This part closes the gear case in a robot's elbow, carries one end of two shafts and takes the joint's end stop.

Levels run into the case from the end face of the main shaft, whose axis is the origin. The aluminium case ends at level 20. Its 13 mm wall follows a belt round (-31, -86) radius 47, (0, 0) radius 108, (-138, 12) radius 20 and (-84, -53) radius 74.

On the main shaft sit a taper bearing cup, 100 x 16, its back at 19.5, and outside it a seal, 70 x 85 x 7. At (-83.8, -52.7) a needle bearing, 22 x 13, ends at level 30. The main wheel starts at 34.

A polyurethane sleeve, 40 x 70 x 40, stands outside at (-163, 0), from level -4 to -44. It takes 8 kN near level -34. The lower arm sweeps past at -8.

The case holds oil, filled at (-92, 26). 1,500 a year.

The cover hangs on the moving elbow and must grow with an aluminium case, so it is aluminium too. Sand casting gives the bosses and the stop's post in one piece.

The rim is 13 mm thick, from level 7 to 20, and takes ten M6 screws. Their heads end at level 1, clear of the arm. The field inside is thinned to 9 mm, but stays 12.5 mm thick within 112 mm of the post.

The post is 42.5 mm thick, so the sleeve grips it by stretch, and it stands on a 60 mm collar with a blended root. The blow bends it with 8,000 × 30 / 7,540 = 32 MPa.

All bearing seats are bored from the inner side. The cup's seat leaves room for a 1 mm shim that sets the preload, and is 0.08 mm tight so that the cup stays fast when warm. Two dowel holes are reamed together with the case, because the gear centres depend on them. M14 threads serve as filler and as a drain low in the case.

The model, in CadQuery:

```python
"""Elbow gear cover."""

import math
import cadquery as cq


class Gear:
    def __init__(self, module, teeth, shift, stub=0):  # stub: modules turned off the tips
        self.module, self.teeth, self.shift, self.stub = module, teeth, shift, stub


class Ring:
    def __init__(self, bore, outside, width):
        self.bore, self.outside, self.width = bore, outside, width


class Stops:
    def __init__(self, posts, sleeve, collar, seat):  # seat: the level of the collar that a sleeve stands on
        self.posts, self.sleeve, self.collar, self.seat = posts, sleeve, collar, seat


def polar(radius, angle, about=(0, 0)):
    return about[0] + radius * math.cos(math.radians(angle)), about[1] + radius * math.sin(math.radians(angle))


def heading(a, b):
    return math.degrees(math.atan2(b[1] - a[1], b[0] - a[0]))


def centres(a, b):
    """Distance between the shafts of two gears."""
    return a.module * (a.teeth + b.teeth) / 2


def third_corner(reach, other, span, side):
    """The point at reach from the origin and at span from other."""
    far = math.hypot(*other)
    return polar(reach, heading((0, 0), other) + side * math.degrees(math.acos((reach ** 2 + far ** 2 - span ** 2) / (2 * reach * far))))


def grown(circles, by):
    return [(x, y, r + by) for x, y, r in circles]


def outline(circles, level=0):
    """A line of tangents and arcs drawn round the circles."""
    line = cq.Workplane("XY", origin=(0, 0, level))
    if len(circles) == 1:
        x, y, r = circles[0]
        return line.moveTo(x, y).circle(r)
    following = circles[1:] + circles[:1]
    normals = [heading(a, b) - math.degrees(math.acos((a[2] - b[2]) / math.dist(a[:2], b[:2]))) for a, b in zip(circles, following)]
    line = line.moveTo(*polar(circles[0][2], normals[-1], circles[0]))
    for k, (a, b) in enumerate(zip(circles, following)):
        sweep = (normals[k] - normals[k - 1]) % 360
        line = line.threePointArc(polar(a[2], normals[k - 1] + sweep / 2, a), polar(a[2], normals[k], a))
        if k < len(circles) - 1:
            line = line.lineTo(*polar(b[2], normals[k], b))
    return line.close()


def spaced(circles, count, shift=0.0):
    """Evenly spaced points along an outline."""
    line = cq.Face.makeFromWires(outline(circles).val()).outerWire()
    return [(round(p.x, 1), round(p.y, 1)) for p in (line.positionAt((k + shift) / count) for k in range(count))]


CENTRE = [(0, 0)]
DRAFT, DRILL_POINT, STOCK, LEAD = 1.5, 118, 3, 0.5
SEAL_LEDGE, SEAL_LIP = 4, 1.5  # width of the shoulder that an oil seal is pressed against, and its thickness in a cover
DATUM = Ring(0, 4, 5)  # calibration holes, one on each side of each joint: at the axis's zero, pins in them lie in one plane with it
PITCH = {10: 1.5}
PLUG = 14  # oil plugs, DIN 908 M14 x 1.5
CLEAR = {6: 6.6}


class ELBOW:  # axis 3
    motor, first = Gear(0.8, 13, 0.4), Gear(0.8, 143, -0.4)
    pinion, final = Gear(1.5, 12, 0.4, 0.25), Gear(1.5, 120, -0.4)
    bearing, cage, seal, shim, cup_fit = Ring(70, 100, 20), 4, Ring(70, 85, 7), Ring(92, 100, 1), 0.08
    small, small_fit, advance, hub_gap = Ring(14, 22, 13), 0.03, 1.5, 3
    outer, joint, backs, boss, boss_faces, small_boss = 7, 20, (19.5, 85), 59, (33, 69), 24
    dowel, teeth, hub_end = 5, (31.5, 56), 68


MOTOR3 = (-31, -86)
PINION3 = third_corner(centres(ELBOW.pinion, ELBOW.final), MOTOR3, centres(ELBOW.motor, ELBOW.first), -1)


def pinion_bosses(train):
    """Levels of the two faces beside a pinion shaft. Its room between them takes up 0.13 of tooth thickness; grade 5 teeth and the centres stray by 0.09."""
    return train.teeth[0] - train.advance, train.hub_end + train.hub_gap


POST_D, POST_BLEND, DAMPER_WASHER = 42.5, 4, Ring(11, 45, 3)

CASE3, CASE_WALL = [(*MOTOR3, 47), (0, 0, 108), (-138, 12, 20), (*PINION3, 74)], 13
COVER3_BOLTS, COVER3_DOWELS = spaced(grown(CASE3, -CASE_WALL / 2), 10, 0.75), spaced(grown(CASE3, -CASE_WALL / 2), 10, 0.25)[3::5]
STOPS3 = Stops([(-163, 0)], Ring(40, 70, 40), 60, -4)  # meets the lower arm 2 degrees past either end of the range
OIL3 = [(-92, 26), (-68, -103)]


def tub(circles, start, end, edge=0):
    """An outline raised from one level to another with draft, its far edge rounded."""
    raised = outline(circles).extrude(abs(end - start), taper=DRAFT)
    if edge:
        raised = raised.faces(">Z").edges().fillet(edge)
    if end < start:
        raised = raised.mirror("XY")
    return raised.translate((0, 0, start))


def turned(spots, corners):
    """A round body on each spot, from the corners (r, z) of its half section."""
    body = cq.Workplane("XZ").polyline(corners).close().revolve(360, (0, 0, 0), (0, 1, 0)).val()
    return cq.Workplane("XY").pushPoints(spots).eachpoint(lambda place: body.moved(place))


def drill(spots, d, start, end):
    return cq.Workplane("XY", origin=(0, 0, start)).pushPoints(spots).circle(d / 2).extrude(end - start)


def seat(spots, d, start, end):
    """A bore from the level start down to end, with a lead-in chamfer."""
    return turned(spots, [(0, start), (d / 2 + LEAD, start), (d / 2, start - LEAD), (d / 2, end), (0, end)])


def drill_tip(d):
    return d / 2 / math.tan(math.radians(DRILL_POINT / 2))


def damper_post(stops, root):
    tip, lean = stops.seat - stops.sleeve.width - STOCK, math.tan(math.radians(DRAFT))
    rim = (stops.collar / 2 - lean * (root - stops.seat), stops.seat)
    neck = (POST_D / 2, stops.seat)
    half = (
        cq.Sketch()
        .polygon([(0, root), (stops.collar / 2, root), rim, neck,
                  (POST_D / 2 - lean * (stops.seat - tip), tip), (0, tip), (0, root)])
        .reset().vertices(cq.selectors.NearestToPointSelector((*rim, 0))).fillet(2)
        .reset().vertices(cq.selectors.NearestToPointSelector((*neck, 0))).fillet(POST_BLEND)
        .reset()
    )
    return cq.Workplane("XZ").placeSketch(half).revolve(360, (0, 0, 0), (0, 1, 0))


train = ELBOW
shape = CASE3
stops = STOPS3
post = stops.posts[0]
pads = [(*OIL3[1], 22), (*post, 112)]
field = train.joint - 4
boss = pinion_bosses(train)[0]

cover = tub(shape, field, train.outer - STOCK, 6).union(tub(shape, field, train.joint + STOCK))
pocket = tub(grown(shape, -CASE_WALL), train.joint + STOCK, field, 3)
for pad in pads:
    pocket = pocket.cut(tub([pad], field - 1, train.joint - 0.5))
cover = cover.cut(pocket).union(tub([(*post, stops.collar / 2 + 2)], field, train.outer))

# the two milled faces
cover = cover.cut(outline(grown(shape, 4), train.outer).extrude(-STOCK - 1))
cover = cover.cut(outline(grown(shape, 4), train.joint).extrude(STOCK + 1))

cover = (
    cover
    .union(tub([(0, 0, train.boss)], field - 1, train.boss_faces[0], 2))
    .union(tub([(*PINION3, train.small_boss)], field - 1, boss, 2))
    .union(drill([post], stops.collar + 1, train.outer - STOCK, field - 1))  # the step that the face mill leaves
    .union(damper_post(stops, field - 1).translate((*post, 0)))
)

# Behind the cup lies a shim, picked to preload the two taper bearings: by 0.05 in iron; by 0.16 in aluminium, which loses 0.12 at 40 K warmer.
back, cage, ledge = train.backs[0] - train.shim.width, train.backs[0] - train.cage, train.outer + SEAL_LIP
cover = (
    cover
    .cut(seat(CENTRE, train.bearing.outside - train.cup_fit, train.boss_faces[0], back))
    .cut(drill(CENTRE, train.shim.bore, back, cage))
    .cut(seat(CENTRE, train.seal.outside, cage, ledge))
    .cut(drill(CENTRE, train.seal.outside - 2 * SEAL_LEDGE, ledge, train.outer - 0.5))
)

# pinion bearing
small_back = boss - train.small.width
cover = (
    cover
    .cut(seat([PINION3], train.small.outside - train.small_fit, boss, small_back))
    .cut(drill([PINION3], train.small.bore + 4, small_back, small_back - train.advance - 0.5))
)

# bolts, dowels and oil plugs
cover = (
    cover
    .cut(drill(COVER3_BOLTS, CLEAR[6], train.joint, train.outer))
    .cut(drill(COVER3_DOWELS, train.dowel, train.joint, train.outer))
    .cut(drill(OIL3, PLUG, train.outer, train.joint))
)

# end of the damper post, with its tapped hole
top = stops.seat - stops.sleeve.width
pilot, pilot_end = 10 - PITCH[10], top + 16 + 3 * PITCH[10]
cover = (
    cover
    .cut(drill([post], DAMPER_WASHER.outside, top - STOCK, top))
    .cut(turned([post], [(0, top), (5, top), (5, top + 16), (pilot / 2, top + 16),
                         (pilot / 2, pilot_end), (0, pilot_end + drill_tip(pilot))]))
)

# calibration hole
datum_end, datum_drill = train.outer + DATUM.width, DATUM.outside - 0.15
cover = cover.cut(turned([(86, 0)], [(0, train.outer), (DATUM.outside / 2, train.outer), (DATUM.outside / 2, datum_end),
                                     (datum_drill / 2, datum_end), (0, datum_end + drill_tip(datum_drill))]))

result = cover
```
